A row of magnetic sensors reads guide tape on the floor ahead of a mobile robot. Please design what carries its circuit board; we need three a year.

Datum: the middle of the robot's front bar, x rearward, y to the right, z = 0 at the bar's underside, which is 53.5 mm above the floor.

- The front bar is 30 mm wide, along y. Two arms, also 30 mm wide, run rearward from it at y = ±180. All have a slot for M6 along the underside.
- The robot's frame begins at x = 103.
- The board lies above the carrier on 3 mm spacers, with M3 screws at (59, ±144), (23, 0), (90, −97) and (90, 77). Its lower face must be within 10 mm of z = 0.

The tape's field is only about 0.5 mT and must reach the sensors undisturbed. The board is light. Keep at least 40 mm above the floor, screw heads included.

The field has to pass through the carrier, so steel is out. Aluminium leaves a steady magnetic field alone and is stiff enough as a flat sheet.

I bolt a 3 mm plate of 6061-T6 under the bars. Its top is then z = 0 and the board sits 3 mm above it. The underside is 50.5 mm from the floor, and M6 heads of 6 mm leave 44.5. Three millimetres also gives six turns of M3 thread, so the board needs no nuts underneath.

The plate covers the front bar and both arms, 390 mm across. It stops at x = 101, 2 mm short of the frame. Two screws go into the front bar at y = ±110 and one into each arm at x = 80. A spare lug with a 6.6 mm hole stands out on the left.

It is laser-cut. The M3 holes are drilled and tapped, and both rims get a 0.3 mm chamfer, since hands reach under here.

CAD program (build123d, mm):

```python
"""Floor plate. Here x counts from the robot's middle, so the front bar's middle is at x = -520, and z = 0 is the plate's underside, 3 mm below the bars' underside."""

from build123d import *

GRID = 30
HALF = GRID / 2
CLEAR = {3: 3.4, 4: 4.5, 5: 5.5, 6: 6.6, 8: 9}  # clearance holes
ARM_Y = 180
OUTRIGGER_X = -520
FLOOR_X = -475
FLOOR_HOLES = [(14, -144), (14, 144), (-22, 0), (45, -97), (45, 77)]
FLOOR_PLATE_T, FLOOR_PLATE_FRONT, FLOOR_PLATE_REAR, FLOOR_LUG = 3, OUTRIGGER_X - HALF, -419, 30
FLOOR_SCREWS = [(-440, -ARM_Y), (-440, ARM_Y), (OUTRIGGER_X, -110), (OUTRIGGER_X, 110)]
FLOOR_STANDOFFS = [(FLOOR_X + x, y) for x, y in FLOOR_HOLES]

side, lug_x = ARM_Y + HALF, FLOOR_PLATE_REAR - FLOOR_LUG / 2
with BuildPart() as plate:
    with BuildSketch() as outline:
        with Locations(((FLOOR_PLATE_FRONT + FLOOR_PLATE_REAR) / 2, 0)):
            Rectangle(FLOOR_PLATE_REAR - FLOOR_PLATE_FRONT, 2 * side)
        with Locations((lug_x, -side)):  # spare lug on the left side
            Rectangle(FLOOR_LUG, 2 * FLOOR_LUG)
        fillet(outline.vertices(), 2)
        for spots, diameter in (([*FLOOR_SCREWS, (lug_x, -side - 0.6 * FLOOR_LUG)], CLEAR[6]), (FLOOR_STANDOFFS, 3)):  # M3 is tapped
            with Locations(*spots):
                Circle(diameter / 2, mode=Mode.SUBTRACT)
    extrude(amount=FLOOR_PLATE_T)

result = plate.part
```
